Each half of the one-turn primary in a 13.56 MHz output transformer is a conductor through a ferrite sleeve; a generator has two, which makes 600 a year. The sleeve is 29 mm long with a 12.5 mm bore, and against each of its end faces lies a 1 mm copper plate with a 12.25 mm hole, into which the conductor is soldered. It carries 10.5 A DC and about 11.6 A rms of RF, and the secondary, three insulated turns in a bundle 7 mm thick, has to be threaded through its inside by hand.

Since the secondary runs inside the primary, the conductor is a tube. I saw it from 12 x 1 mm copper tube and deburr it, so that the edges can't cut the wire's insulation.

Its 12 mm outside leaves 0.25 mm all round in the ferrite and 0.125 mm in the plates' holes, where solder fills the gap. The 10 mm bore leaves 1.5 mm round the bundle for threading.

Sleeve and plates together are 31 mm long. At 35 mm the tube stands 2 mm out at each end, which gives the solder a fillet.

RF current runs only 0.018 mm deep in copper, so it doesn't set the wall. The direct current has a section of π × 11 × 1 = 35 mm², or 0.3 A/mm². The RF loss is about 0.00096 × 35/31 × 11.6² = 0.15 W, so the tube needs no silver plating.

The part in CadQuery (millimetres):

```python
"""Primary tube."""

import cadquery as cq

TUBE_D, TUBE_WALL, TUBE_L = 12, 1, 35

bore = TUBE_D - 2 * TUBE_WALL

result = (
    cq.Workplane("XY")
    .workplane(offset=-TUBE_L / 2)
    .circle(TUBE_D / 2)
    .circle(bore / 2)
    .extrude(TUBE_L)
)
```
